Rain and hose water must stay out of a rover's battery box, and this gasket seals its lid. Mechanics open the lid now and then.

Datum is the middle of the box's top. Along each side the seat is a flat flange, from 139 to 155.5 mm off the centre line. Across each end it is the edge of an 8 mm plate, centred 254 mm from the middle. All seats are level. The plates stand between the box's side walls, bedded in polyurethane sealant; at each of the four corners the flange's bend leaves a groove beside the plate, 4 mm wide and 4 mm deep at the plate. Standoffs with 6 mm barrels rise from the side flanges in a row 149.5 mm off the centre line, and hold the lid 2 mm above the seat.

The lid is 2 mm sheet, screwed down at the standoffs only, so it cannot press hard between them. Its turned-down ends keep it flat across the end plates. We need 100 a year.

A thin lid with few screws calls for a soft seal, so I choose closed-cell foam. It is 3 mm thick and is squeezed by a third, to the 2 mm that the standoffs set; nobody can overtighten it.

The gasket is one closed frame, 524 x 293 mm outside, without joints that could leak. Its long sides run just inside the standoffs, so the lid's screw holes stay outside the sealed space. They are 8 mm wide, which fills the flat between the flange's bend and the barrels.

Across the ends the frame is 16 mm wide on an 8 mm plate. That leaves 4 mm to spare each way if plate or gasket sits a little off. Inner corners are rounded to 6 mm against tearing.

The gasket alone does not seal the four grooves beside the end plates: they are up to 4 mm deep, and 3 mm foam under a lid 2 mm up can sink only 1 mm into them. So I have each groove filled with the polyurethane sealant that beds the plates, over the plate's full 8 mm thickness, struck off level with the seat and left to cure before the gasket is stuck on. The foam then meets a level seat all the way round.

Laser cutting needs no die, which suits 100 a year. A self-adhesive face holds it on the box when the lid comes off.

CAD program (CadQuery, mm):

```python
"""Battery gasket."""

import cadquery as cq

PLATE = 8
FLOOR_BAR_X = (-400, 160, 250, 660)
BATTERY_FOOT = 22
FOAM = 3  # sinks only 1 into a groove, so those beside the end plates are filled level with sealant first
BATTERY_L = FLOOR_BAR_X[1] - FLOOR_BAR_X[0] + 2 * BATTERY_FOOT
BATTERY_END = BATTERY_L / 2 - 2 * BATTERY_FOOT - PLATE / 2
RIM_SCREW_Y = 149.5
CLINCH = (6, 8, 0.8)  # barrel, head and its height: the standoffs in the tray's flanges stop the lid at the gasket's squeeze
GASKET_SIDE, GASKET_END = 8, 16  # wide on the tray's flanges and on the end plates

width = 2 * RIM_SCREW_Y - CLINCH[0]
opening = (
    cq.Workplane("XY")
    .rect(2 * BATTERY_END - GASKET_END, width - 2 * GASKET_SIDE)
    .extrude(FOAM)
    .edges("|Z")
    .fillet(6)
)
gasket = (
    cq.Workplane("XY")
    .rect(2 * BATTERY_END + GASKET_END, width)
    .extrude(FOAM)
    .edges("|Z")
    .fillet(3)
    .cut(opening)
)

result = gasket
```
